A server's cover is slid shut by a lever that grips a fixed pin. This part carries the pin above the chassis floor, between two fans.

- The pin is bought: 5 mm thick, 10.5 mm tall, with a knurled shank pressed into a 4.2 mm hole. Its seat is 17 mm above the floor.
- The lever pushes and pulls the pin fore and aft with up to 90 N, about 26 mm above the floor.
- Room, from the pin's axis: 23 mm to each side (the fans), 37 mm forward, 15 mm rearward. The cover's lever housing passes 20.5 mm above the floor.
- Nothing may stand out below the 1 mm steel floor.
- Indoor air, up to about 60 °C.
- Needed: 10,000 a year.

All the load runs fore and aft, so the bracket should be stiff in that direction. A hat section of 1.0 mm galvanised steel does it: a flat top 18 mm wide and 21 mm long, on two legs that stand parallel to the pull and take it on edge.

Each leg has one foot, 11 mm wide, at opposite corners. The feet together span the full 21 mm length, and each is held by one countersunk rivet, flush below the floor. Over the floor the moment is 90 x 26 = 2,340 N mm. If one 11 x 1 mm leg root took it all, the stress would be 2,340 / (11² / 6) = 116 MPa; two share it.

The feet reach 19 and 17.5 mm from the pin's axis, clear of the fans. The part is stamped in a progressive die with 1.2 mm inside bends, then tumbled to take off the burrs.

The model, in FreeCAD:

```python
"""Pin bracket, placed as in the server: x runs rearward, and the pin's axis is at COVER_PIN.

z = 0 is the underside of the 1 mm floor, so heights here are 1 mm more than those above the floor.
"""

import FreeCAD as App
import Part
from FreeCAD import Vector

T = 1.0
BEND = 1.2
KNEE = BEND + T  # how far a bend reaches from its outer faces
CLINCH_HOLE = 4.2
RIVET_HOLE = 2.6
COVER_PIN, PIN_DECK, PIN_RIVETS = (253, 26.5), 18, [(260, 12), (251, 41)]

(x, y), top = COVER_PIN, PIN_DECK - T / 2

# Corners of the folded sheet in (y, z), on the inside and the outside of its bends
near, far = y - 8.5, y + 8.5
inner = [
    (near - T / 2, 2 * T),
    (near + T / 2, top - T / 2),
    (far - T / 2, top - T / 2),
    (far + T / 2, 2 * T),
]
outer = [
    (near + T / 2, T),
    (near - T / 2, top + T / 2),
    (far + T / 2, top + T / 2),
    (far - T / 2, T),
]

profile = [
    (y - 19, 2 * T), inner[0], outer[1], outer[2], inner[3], (y + 17.5, 2 * T),
    (y + 17.5, T), outer[3], inner[2], inner[1], outer[0], (y - 19, T),
]
points = [Vector(x - 8, py, pz) for py, pz in profile]
bracket = Part.Face(Part.makePolygon(points + points[:1])).extrude(Vector(21, 0, 0))
for corners, radius in ((inner, BEND), (outer, KNEE)):
    edges = []
    for cy, cz in corners:
        middle = Vector(x + 2.5, cy, cz)
        edges.append(min(bracket.Edges, key=lambda e: e.CenterOfMass.distanceToPoint(middle)))
    bracket = bracket.makeFillet(radius, edges)

# Each foot keeps only part of the width
bracket = bracket.cut(Part.makeBox(10, y - 7, T + KNEE, Vector(x - 8, 0, 0)))
bracket = bracket.cut(Part.makeBox(10, 13, T + KNEE, Vector(x + 3, y + 7, 0)))

# Rivet holes in the feet, clinch hole in the deck
for px, py in PIN_RIVETS:
    bracket = bracket.cut(Part.makeCylinder(RIVET_HOLE / 2, T, Vector(px, py, T)))
bracket = bracket.cut(Part.makeCylinder(CLINCH_HOLE / 2, T, Vector(x, y, PIN_DECK - T)))

result = bracket.removeSplitter()
Part.show(result)
```
